Between two mechanism plates 82 mm apart, a breaker needs a shelf that carries two release magnets on top and, below, the middle bearing of its half-shafts. From the half-shafts' axis, the bearing's top lies 12 mm above, with M3 threads 2 and 11 mm behind and 10 mm right of the middle; the magnets' M3 screws are 33 and 57 mm behind and 8 mm each side of the middle, and the magnets stand from 18 to 72 mm behind and reach 35 mm to each side of the middle at their feet and 37 mm at their coils; the plates' M4 screws are 30 and 66 mm behind and 31 mm above. Three levers come to rest 4 mm ahead of the axis, 14 to 31 mm from the middle on either side, a latch 8 mm thick swings up through the middle as far as 17 mm behind, a spring pushes up there 60 mm behind with 41 N, and the bearing passes on an estimated 230 N, vertically, in a fault; 20,000 a year.

The shelf joins two upright plates and offers a level floor, so it is a U: DC01 sheet with both sides turned up in the die, 82 mm across. The inside bends have a 3 mm radius, which leaves 70 mm of flat floor for the magnets.

Ahead of the floor two tongues, 26 mm wide and 22 mm long, reach to the levers, which rest on their front edges. The 10 mm gap between them lets the latch through with 1 mm to spare on each side.

The right tongue also holds the bearing, 18 mm from its root. There 230 N bend it with 230 x 18 / (26 x 3² / 6) = 106 MPa; sheet of 2 mm would see 239 MPa, too much for this soft steel. Three millimetres also give the magnets' M3 screws six turns of thread, so no nuts are needed under the floor. The ears are tapped M4 for the plates' screws, and the whole is zinc plated.

CAD program (build123d, mm):

```python
"""Deck. x = 0 is the middle between the plates, y runs rearward and z up; the half-shafts' axis lies at y = 44, z = 248."""

from math import acos, atan2, cos, degrees, dist, radians, sin
from build123d import *

def polar(start, length, angle):
    return (start[0] + length * cos(radians(angle)), start[1] + length * sin(radians(angle)))


def heading(start, end):
    return degrees(atan2(end[1] - start[1], end[0] - start[0]))


def row(count, pitch, middle=0):
    return [middle + (k - (count - 1) / 2) * pitch for k in range(count)]


CLEAR = {3: 3.4, 4: 4.5, 5: 5.5, 6: 6.6, 8: 9, 12: 13}
PLATE_X = 41
DECK_Z, DECK_T, DECK_EAR, DECK_PITCH = 260, 3, (92, 279), 36
DECK_SCREWS = [(y, DECK_EAR[1]) for y in row(2, DECK_PITCH, DECK_EAR[0])]
TRIP_LATCH_T = 8
BEARER_X = (6, 14)
BEARER_SCREWS = (55, 46)
PADDLE_Y = 38
PADDLE_T = 2
COIL_X = 24
COIL_Y = 62
COIL_LENGTH = 54
COIL_SCREWS, YOKE_FOOT = row(2, 24, COIL_LENGTH / 2), 16


def across(x, way=1):
    return Plane(origin=(x, 0, 0), x_dir=(0, 1, 0), z_dir=(way, 0, 0))


def facing(y, way=1):
    return Plane(origin=(0, y, 0), x_dir=(1, 0, 0), z_dir=(0, way, 0))


def level(z=0, way=1):
    return Plane(origin=(0, 0, z), x_dir=(1, 0, 0), z_dir=(0, 0, way))


def rects(plane, *spans, r=0):
    """Rectangles, each (from, to, from, to)."""
    with BuildSketch(plane) as sketch:
        for u0, u1, v0, v1 in spans:
            with Locations(((u0 + u1) / 2, sum(plane.y_dir) * (v0 + v1) / 2)):
                if r:
                    RectangleRounded(abs(u1 - u0), abs(v1 - v0), r)
                else:
                    Rectangle(abs(u1 - u0), abs(v1 - v0))
    return sketch.sketch


def discs(plane, d, *centres):
    with BuildSketch(plane) as sketch:
        with Locations(*[(u, sum(plane.y_dir) * v) for u, v in centres or [(0, 0)]]):
            Circle(d / 2)
    return sketch.sketch


def outline(plane, *corners):
    """A taut line, anticlockwise, round corners (u, v) and circles (u, v, radius); a negative radius is hollow."""
    up = round(sum(plane.y_dir))
    eyes = [((c[0], up * c[1]), c[2] if len(c) > 2 else 0) for c in corners][::up]
    pairs = list(zip(eyes, eyes[1:] + eyes[:1]))
    normals = [heading(a, b) - degrees(acos((ra - rb) / dist(a, b))) for (a, ra), (b, rb) in pairs]
    with BuildSketch(plane) as sketch:
        with BuildLine():
            for ((a, ra), (b, rb)), normal, following in zip(pairs, normals, normals[1:] + normals[:1]):
                Line(polar(a, ra, normal), polar(b, rb, normal))
                if rb:
                    bend = (following - normal) % 360 if rb > 0 else -((normal - following) % 360)
                    ThreePointArc(polar(b, rb, normal), polar(b, rb, normal + bend / 2), polar(b, rb, following))
        make_face()
    return sketch.sketch


t, top, front = DECK_T, DECK_EAR[1] + 8.5, PADDLE_Y + PADDLE_T
bend, bearer = (PLATE_X - 2 * t, DECK_Z + 2 * t), sum(BEARER_X) / 2
with BuildPart() as deck:
    extrude(outline(facing(COIL_Y), (0, DECK_Z), (*bend, 2 * t), (PLATE_X, top), (PLATE_X - t, top), (*bend, -t), (0, DECK_Z + t)), COIL_LENGTH + 4)
    extrude(rects(level(DECK_Z), (TRIP_LATCH_T / 2 + 1, 31, front, COIL_Y)), t)  # tongue: the levers rest on its front edge; the latch rises between it and its mirror image
    extrude(discs(across(PLATE_X, -1), 4, *DECK_SCREWS), t, mode=Mode.SUBTRACT)
    extrude(discs(level(DECK_Z), 3, *[(COIL_X - YOKE_FOOT, COIL_Y + y) for y in COIL_SCREWS]), t, mode=Mode.SUBTRACT)
    mirror(about=Plane.YZ)
    extrude(discs(level(DECK_Z), CLEAR[3], *[(bearer, y) for y in BEARER_SCREWS]), t, mode=Mode.SUBTRACT)

result = deck.part
```
